- One of three swinging blades under a mower's cutting disc. It cuts grass, and must fold back when it hits something hard.
- Pivot: a 10 mm round shoulder at radius 74 from the spindle. The gap between the pivot's head and the disc is 1.7 mm high.
- The tip must sweep a radius of 116 mm.
- When folded inward it must clear a hub of radius 27 mm.
- The disc turns at 3,000 rpm.
- Wet grass, sand and the odd stone. Groundskeepers change blades in the field.
- 15,000 a year.

The blade needs a hard edge that does not rust, so I take 420 stainless, stamped while soft, hardened in air to 50 HRC and then ground.

From the pivot, 42 mm reaches the cutting circle. Folded inward, the tip stays 4 mm clear of the hub, as its corners reach 42.9 mm from the pivot when they swing past. The strip is 20 mm wide and 1 mm thick, which leaves 0.7 mm of height in its gap, and the 10.3 mm hole swings freely on the shoulder.

At about 6.7 g with its centre 91 mm from the spindle, the blade pulls 0.0067 x 0.091 x 314² = 60 N. The 7.6 mm² beside the hole sees 8 MPa. An 11 mm heel leaves nearly 6 mm of metal behind the hole, where the shoulder pulls.

Both long edges are ground at 25°. When one is dull, the blade is turned over and the other leads.

The model, in build123d:

```python
"""Blade."""

from functools import cache
from math import cos, radians, sin
from build123d import *

CUT_R, STUD_R, BLADE_W, BLADE_T, BLADE_HEEL, BLADE_BEVEL = 116, 74, 20, 1, 11, 25


def sind(angle):
    return sin(radians(angle))


def cosd(angle):
    return cos(radians(angle))


def holes(diameter, places, depth=12):
    """Round holes at points or places, depth each way."""
    with Locations(*places):
        Cylinder(diameter / 2, 2 * depth, mode=Mode.SUBTRACT)


def blade_blank():
    with BuildPart() as blank:
        with BuildSketch():
            with Locations((-BLADE_HEEL, 0)):
                RectangleRounded(CUT_R - STUD_R + BLADE_HEEL, BLADE_W, 1.5, align=(Align.MIN, Align.CENTER))
        extrude(amount=BLADE_T)
        holes(10.3, [(0, 0)])
    return blank.part


@cache
def make_blade():
    with BuildPart() as blade:
        add(blade_blank())
        for side in (-1, 1):
            split(bisect_by=Plane((0, side * BLADE_W / 2, 0), z_dir=(0, side * sind(BLADE_BEVEL), cosd(BLADE_BEVEL))), keep=Keep.BOTTOM)
    return blade.part


result = make_blade()
```
